Hair must stay out of the belt drive of a floor robot's roller, and its large pulley must not creep off its shaft. Design the cover for the open side of the belt case. Take the large pulley's axis as x = 0 and the case's rim as z = 0, outward positive. Inside, the case's rim is an outline round circles of 28 mm at x = 0 and 24 mm at x = 36.8, and the walls draw in by 0.6° on each side from there. The belt's back runs at radius 13.2 round the large pulley and 3.7 round the small one, with its edge at z = -1. The large pulley's hub ends at z = -0.5 and pushes outward only lightly. A fixed wall passes at z = 1.9 as the case moves up and down beside it. The yearly number is 60,000.

Only 1.9 mm lies between the rim and the passing wall, so screw heads have no room. I make a flat ABS moulding 1.5 mm thick that presses into the case. The wall is then 0.4 mm away and keeps it from working out.

The press fit comes from a straight lip 2.6 mm deep, oversize against each wall by 0.03 mm at the rim and, as the case narrows, by 0.06 mm at its tip. It starts 8 mm from the large pulley's axis, where the belt has begun to draw in from the case's wall. Nearer the pulley the belt's back almost fills the case, so there the lip is a shallow arc of 0.8 mm that ends 0.2 mm above the belt's edge.

A pad 7 mm across and 0.4 mm high stands over the large pulley's hub with 0.1 mm of play. It takes the light thrust close to the axis, where rubbing is slow.

The part in FreeCAD (millimetres):

```python
"""Belt cover. The case's rim, z = 0 in the brief, lies at z = 94.4 here."""

import math
import FreeCAD as App
import Part
from FreeCAD import Vector

TIGHT = 0.06  # by how much the lip is wider than the case's mouth, half of it on each side
FRAME_X = 80
BELT_C = 36.76


def polar(r, angle, at=(0, 0)):
    return Vector(at[0] + r * math.cos(math.radians(angle)), at[1] + r * math.sin(math.radians(angle)), 0)


def hull(*circles):
    """The outline of a band drawn round circles (diameter, centre), which are listed anticlockwise."""
    ways = [math.degrees(math.atan2(q[1] - p[1], q[0] - p[0]) - math.acos((d - e) / 2 / math.dist(p, q))) for (d, p), (e, q) in zip(circles, circles[1:] + circles[:1])]
    edges = []
    for k, (d, p) in enumerate(circles):
        e, q = circles[(k + 1) % len(circles)]
        start, turn = ways[k - 1], (ways[k] - ways[k - 1]) % 360
        edges += [
            Part.Arc(*[polar(d / 2, start + turn * t, p) for t in (0, 0.5, 1)]).toShape(),
            Part.LineSegment(polar(d / 2, ways[k], p), polar(e / 2, ways[k], q)).toShape(),
        ]
    return Part.Face(Part.Wire(edges))


def sector(r0, r1, a0, a1, at=(0, 0)):
    """Part of a ring, anticlockwise from angle a0 to a1."""
    mid = (a0 + a1) / 2
    return Part.Face(Part.Wire([
        Part.Arc(polar(r1, a0, at), polar(r1, mid, at), polar(r1, a1, at)).toShape(),
        Part.LineSegment(polar(r1, a1, at), polar(r0, a1, at)).toShape(),
        Part.Arc(polar(r0, a1, at), polar(r0, mid, at), polar(r0, a0, at)).toShape(),
        Part.LineSegment(polar(r0, a0, at), polar(r1, a0, at)).toShape(),
    ]))


def prism(face, start, end):
    """The face drawn from level start to level end."""
    return face.translated(Vector(0, 0, min(start, end))).extrude(Vector(0, 0, abs(end - start)))


def belt_plan(inset=0):
    return hull((31 - 2 * inset, (0, 0)), (27 - 2 * inset, (BELT_C, 0)))


cover = prism(belt_plan(), FRAME_X + 14.4, FRAME_X + 15.9)

lip = prism(belt_plan(1.5 - TIGHT / 2), FRAME_X + 14.4, FRAME_X + 11.8)
lip = lip.cut(prism(belt_plan(2.8), FRAME_X + 14.4, FRAME_X + 11.8))
lip = lip.common(Part.makeBox(52, 40, 2.6, Vector(8, -20, FRAME_X + 11.8)))

thrust_pad = Part.makeCylinder(7 / 2, 0.4, Vector(0, 0, FRAME_X + 14))  # thrust pad for the pulley; the fixed wall, 0.4 outside the cover, keeps both in
rib = prism(sector(12.9, 14, 100, 260), FRAME_X + 14.4, FRAME_X + 13.6)

result = cover.multiFuse([lip, thrust_pad, rib]).removeSplitter()
Part.show(result)
```
